- Joins a gearmotor's shaft to a removable wheel.
- Datum: the gearmotor's mounting face, with distances outward along the shaft.
- Shaft: 3.97 mm across, ends at 16 mm. From 4.5 mm outward it has a flat, 1.5 mm from the axis.
- A fixed plate's outer face lies at 3 mm. On it, 9 mm washers 8.5 mm off the axis reach 3.8 mm, and the screw heads on them, 5.7 mm across, reach 5.45 mm.
- Wheel: a hexagon socket 12.2 mm across flats, from 24.5 to 29.5 mm, closed by a flat web. An M4 screw through the web enters the hub by 8 mm.
- Torque up to 0.2 N m both ways; 16 N across the axis at 29.5 mm.
- The wheel comes off often, the hub seldom. Hand tools only.
- 1,000 a year.

The socket sets the stock: hexagon brass bar, 12 mm across flats, so the driving faces need no milling. C360 turns and taps cleanly. The hub is 24 mm long, from 5.5 mm to the wheel's web, which leaves 1.7 mm over the washers and just clears the screw heads.

The hexagon stays on the outer 6 mm, 1 mm more than the socket's depth. The rest is turned to 11 mm. A 4 mm bore runs 12 mm in from the motor's end and takes 10.5 mm of shaft. The other 12 mm is threaded M4, more than the wheel screw's 8 mm.

An M3 set screw, 5 mm from the motor's end, bears on the flat. Its flat tip is 2 mm across, so 0.2 N m loads its edge with 0.2 / 0.001 = 200 N. The 3.5 mm wall gives it seven threads. Chamfers at both ends lead in the shaft and the socket.

The part in build123d (millimetres):

```python
"""Hub. From the motor's end along z; the set screw lies along x."""

from build123d import *

HUB_AF, HUB_HEX, HUB_D, HUB_L = 12, 6, 11, 24
HUB_BORE = 4
HUB_SET_AT = 5
HUB_CHAMFER = 0.4
SET_THREAD = 3
UP = (Align.CENTER, Align.CENTER, Align.MIN)

with BuildPart() as part:
    with BuildSketch(Plane.XY.offset(HUB_L - HUB_HEX)):
        RegularPolygon(HUB_AF / 2, 6, major_radius=False)
    extrude(amount=HUB_HEX)
    Cylinder(HUB_D / 2, HUB_L - HUB_HEX, align=UP)
    with BuildSketch(Plane.XZ):  # bore, thread and the lead-ins of both ends
        c, r, flat = HUB_CHAMFER, HUB_BORE / 2, HUB_AF / 2
        Polygon((r + c, 0), (HUB_D / 2 - c, 0), (HUB_AF, HUB_AF - HUB_D / 2 + c), (HUB_AF, HUB_L - flat - c), (flat - c, HUB_L),
                (r + c, HUB_L), (r, HUB_L - c), (r, c), align=None)
    revolve(axis=Axis.Z, mode=Mode.INTERSECT)
    with Locations(Plane.YZ.offset(HUB_D / 2) * Pos(0, HUB_SET_AT)):
        Hole(SET_THREAD / 2, HUB_D / 2)

result = part.part
```
